Seals an end cover to the aluminium body of a robot tool that works in coolant spray (IP65).

Datum: top centre of the body's end face.
- The face is a wedge: 115 wide down to 25.4 below the datum, then sloping in at 45° to a flat bottom at 73. Corner radii are 5 at the top and 3 below.
- Its opening leaves a rim of 2.5 mm at the top, sides and slopes and 12 mm at the bottom. Solid corners, 13 high, stand outside 40.5 mm from the centre line. The opening's corner radii are 5.25, and 3 at the solid corners' lower inner edges.
- Three M3 cover screws at (±51, −6) and (0, −66) pass through plastic stops on the cover, 5.5 mm in diameter, that hold the cover 1.3 mm off the body.
- The cover is a thin plastic part and bows if pressed hard. A skirt on it stiffens it between the screws; it passes through the gasket into the opening, 0.3 mm clear of the opening's edge all round.
- It must survive being opened for service.

Two per tool, 600 a year.

With only three screws and a plastic cover, the seal has to close under little force. Soft closed-cell neoprene foam does that, and water cannot creep through it as it would through open cells. A solid rubber sheet would push the cover out between its screws.

The sheet is 2 mm thick. The stops set the gap at 1.3 mm, so the foam is squeezed by 35 % all round. The stops are plastic, though, and each bears on only 14.7 mm² round its 3.4 mm screw hole. The 1 N·m that is usual for an M3 screw would press with about 1700 N, or 114 MPa, and crush them. Turn the screws to 0.2 N·m, which gives about 330 N and 23 MPa.

It is cut flat in one piece and follows the rim exactly, so the narrow 2.5 mm stretches use all the land there is. The holes for the stops are 5.7 mm, 0.1 mm clear all round, and they also hold the gasket in place while the cover goes on. The outline is the same left and right, so one cut shape serves both ends of the body.

The part in CadQuery (millimetres):

```python
"""Cover gasket."""

import math
import cadquery as cq

BODY_W = 115
BODY_H = 73
SHOULDER_R, KNEE_R = 5, 3
TOOL_ANGLE, CROSSING, FACE_DISTANCE = 45, 15, 48  # the slopes' angle; a point on the centre line, this far below the top; the slopes' distance from it
WALL = 2.5
KEEL_H = 12
LEDGE_X, LEDGE_H, LEDGE_R = 40.5, 13, 3  # the body's solid corners: distance from the centre line, height, corner radius
CAVITY_R = 5.25
COVER_SCREWS = [(-51, -6), (51, -6), (0, -66)]
GASKET_T = 2
SCREW_STOP_D = 5.5
SIN = math.sin(math.radians(TOOL_ANGLE))


def slope_x(z, inset=0):
    return (FACE_DISTANCE - inset) / SIN + CROSSING + z


def slope_z(x, inset=0):
    return x - slope_x(0, inset)


def plate(corners):
    """A plate of the gasket's thickness; its right half runs through (x, y, corner radius)."""
    corners = corners + [(-x, y, r) for x, y, r in reversed(corners)]
    body = cq.Workplane("XY").polyline([(x, y) for x, y, _ in corners]).close().extrude(GASKET_T)
    for x, y, r in corners:
        body = body.edges(cq.selectors.NearestToPointSelector((x, y, GASKET_T / 2))).fillet(r)
    return body


def body_plate():
    return plate([(BODY_W / 2, 0, SHOULDER_R), (BODY_W / 2, slope_z(BODY_W / 2), KNEE_R), (slope_x(-BODY_H), -BODY_H, KNEE_R)])


def relief_plate():
    side, floor = BODY_W / 2 - WALL, KEEL_H - BODY_H
    return plate([(LEDGE_X, -WALL, CAVITY_R), (LEDGE_X, -LEDGE_H, LEDGE_R), (side, -LEDGE_H, CAVITY_R), (side, slope_z(side, WALL), CAVITY_R), (slope_x(floor, WALL), floor, CAVITY_R)])


gasket = (
    body_plate()
    .cut(relief_plate())
    .faces(">Z")
    .workplane(origin=(0, 0, 0))
    .pushPoints(COVER_SCREWS)
    .hole(SCREW_STOP_D + 0.2)
)

result = gasket
```
